Please design the fixed half of a vacuum pickup nozzle, 5,000 a year. Heights are in mm from the shank's end.
- Holder: shank 7.0 h7 up to 7, then a 10 mm shoulder. 2 mm balls reach 0.5 into a groove, 5.5 at the root, from 1.5 to 3.7, and must ride out under a straight pull. Air leaves into a 2.5 bore.
- Stem: a 3.188 tube, sliding dry, sealed by fit. Its foot moves from 4.5 to 2 and stops there against 100 N; its face is 2.97 outside. A tip on it descends to 24.7. With the foot at 4.5, a slot for the stop pin's nose runs through one wall from 8.7 to 12.7.
- Stop pin: 2.212 head, pressed in radially at 9.3.
- Plastic flange: sits at 12, bore 6.2 up to 18.4, its mouth chamfered 0.3, with a 5.8 barb from 16.6 to 17.7. Stop it turning and hold 45 N towards the tip.
- Spring: 4.76 inside, 5.4 outside, standing at 18.5; keep it centred.

Weekly wash at 60 °C.

Nearly every face is round about one axis, so I turn it from 303 bar, which cuts freely, and passivate it for the wash.

The guide is honed to 3.2 and runs from 4.5 to 22.7; the top 10 mm, above the stem's slot, does the sealing. Below it an undercut of 3.4 lets reamer and hone run out. Then comes the ledge at 2, round a 2.5 port. The foot bears on a ring of 2.97 by 2.5, 2.0 mm², so 100 N gives 50 MPa.

The groove's edge nearest the shank's end is rounded to R0.3, so the balls bear on a curve and can climb out.

For the flange, a straight knurl from 12 to 15.5, mean diameter 6.22, bites against turning. The model shows it plain; its teeth rise and sink 0.1 from that diameter's surface. Above it a 5.6 groove takes the barb, which pulls against the underside of the 6 mm spring seat.

A 4.3 sleeve centres the spring with 0.23 of room all round. The pin's hole is 2.2, square to the axis and countersunk to 2.6 to start the press.

The model, in CadQuery:

```python
"""Body."""

import cadquery as cq

KNURL_BITE = 0.02  # knurl's mean diameter in the flange, so that only the crests cut in
EDGE = 0.1  # broken edges
LEAD = 0.3
SHANK_D, SHANK_L = 7, 7
SHANK_LEAD = 0.9
GROOVE_D, GROOVE_FROM, GROOVE_TO = 5.5, 1.5, 3.7
GROOVE_FLANK, GROOVE_R = 0.4, 0.6
BEAD_R = 0.3  # the balls ride out over this edge
SHOULDER_D, SHOULDER_TOP = 10, 12
KNURL_TOP = 15.5  # straight knurl under the flange, against turning; drawn plain, teeth rise and sink 0.1
CATCH_D, CATCH_FROM, CATCH_W = 5.6, 16.3, 1.5  # groove for the flange's barb
CATCH_TO = CATCH_FROM + CATCH_W
SEAT_D, SEAT_TOP = 6, 18.5
SLEEVE_D, SLEEVE_TOP = 4.3, 22.7
ROOT_R = 0.2
GUIDE_D = 3.2
PORT_D, LEDGE_Z = 2.5, 2  # the ledge round the vacuum port stops the stem, so that a crash spares the pin
RUNOUT_D, RUNOUT_L = 3.4, 2.5  # undercut above the ledge, where reamer and hone run out
GUIDE_END = LEDGE_Z + RUNOUT_L
PIN_Z, PIN_HOLE_D, PIN_MOUTH_D = 9.3, 2.2, 2.6  # the hole runs straight into the guide
FLANGE_BORE = 6.2
KNURL_D = FLANGE_BORE + KNURL_BITE


def corners(*points):
    """A filter for the vertices of a half section that lie at the given (radius, height) points."""
    return lambda v: any((v.Center() - cq.Vector(*point)).Length < 1e-5 for point in points)


bore, shank, groove, shoulder = GUIDE_D / 2, SHANK_D / 2, GROOVE_D / 2, SHOULDER_D / 2
knurl, catch, seat, sleeve = KNURL_D / 2, CATCH_D / 2, SEAT_D / 2, SLEEVE_D / 2
port, runout = PORT_D / 2, RUNOUT_D / 2
groove_roots = (groove, GROOVE_FROM + GROOVE_FLANK), (groove, GROOVE_TO - GROOVE_FLANK)
shoulder_edges = (shoulder, SHANK_L), (shoulder, SHOULDER_TOP)
sleeve_edges = (sleeve, SLEEVE_TOP), (bore, SLEEVE_TOP)
outline = [
    (port, 0), (shank - SHANK_LEAD, 0), (shank, SHANK_LEAD),
    (shank, GROOVE_FROM), *groove_roots, (shank, GROOVE_TO),
    (shank, SHANK_L), *shoulder_edges,
    (knurl, SHOULDER_TOP), (knurl, KNURL_TOP), (seat, KNURL_TOP + LEAD),
    (seat, CATCH_FROM), (catch, CATCH_FROM), (catch, CATCH_TO), (seat, CATCH_TO),
    (seat, SEAT_TOP), (sleeve, SEAT_TOP), *sleeve_edges,
    (bore, GUIDE_END), (runout, GUIDE_END), (runout, LEDGE_Z), (port, LEDGE_Z),
]
half = (
    cq.Sketch()
    .face(cq.Wire.makePolygon([cq.Vector(*point) for point in outline], close=True))
    .vertices().filter(corners(*groove_roots)).fillet(GROOVE_R).reset()
    .vertices().filter(corners((shank, GROOVE_FROM))).fillet(BEAD_R).reset()
    .vertices().filter(corners((shank, SHANK_L), (knurl, SHOULDER_TOP), (sleeve, SEAT_TOP)))
    .fillet(ROOT_R).reset()
    .vertices().filter(corners((port, 0), *shoulder_edges, (seat, SEAT_TOP), *sleeve_edges))
    .chamfer(EDGE).reset()
)
body = (
    cq.Workplane("XZ")
    .placeSketch(half)
    .revolve(360, (0, 0, 0), (0, 1, 0))
    .copyWorkplane(cq.Workplane("XZ", origin=(0, -shoulder, 0)))
    .pushPoints([(0, PIN_Z)])
    .cskHole(PIN_HOLE_D, PIN_MOUTH_D, 90, depth=shoulder)
)

result = body
```
